A spur pinion is keyed to a gearbox shaft, and this part keeps it from working off the end. The pinion's bore is 32 mm, and its keyway, 10 mm wide, reaches 19.3 mm from the axis. Its end face is solid to 41 mm radius and stands 1 mm proud of the shaft, which has a central M12 thread. A fixed steel pad passes 31.5 mm from the axis, and a beam lies 41 mm above the pinion's face. The teeth are straight, so they give almost no axial force, but the drive reverses and brakes all day in dust and grease. Make 48 a year.

The washer has to bear on the pinion and not on the shaft. The pinion stands 1 mm proud, so a flat disc does this without a step.

Its diameter is bounded on both sides. It must cover the keyway's corners at 19.9 mm radius and stay inside the pad at 31.5 mm. At 44 mm diameter it overlaps them by 2.1 mm and clears the pad by 9.5 mm. The 13.5 mm hole is normal clearance for M12. From the edge of the 18 mm screw head to the bore is only 7 mm, which a 6 mm thick disc bridges stiffly. With a 12 mm head on top, 23 mm remain below the beam.

It is turned from C45 bar, drilled and parted off in one chucking, then tumbled to take off the burrs and blackened.

The model, in CadQuery:

```python
"""End washer."""

import cadquery as cq

CLEAR = {3: 3.4, 4: 4.5, 5: 5.5, 6: 6.6, 8: 9, 10: 11, 12: 13.5, 16: 17.5, 20: 22}
END_WASHER_D, END_WASHER_T = 44, 6

washer = (
    cq.Workplane("XY")
    .circle(END_WASHER_D / 2)
    .circle(CLEAR[12] / 2)
    .extrude(END_WASHER_T)
)

result = washer
```
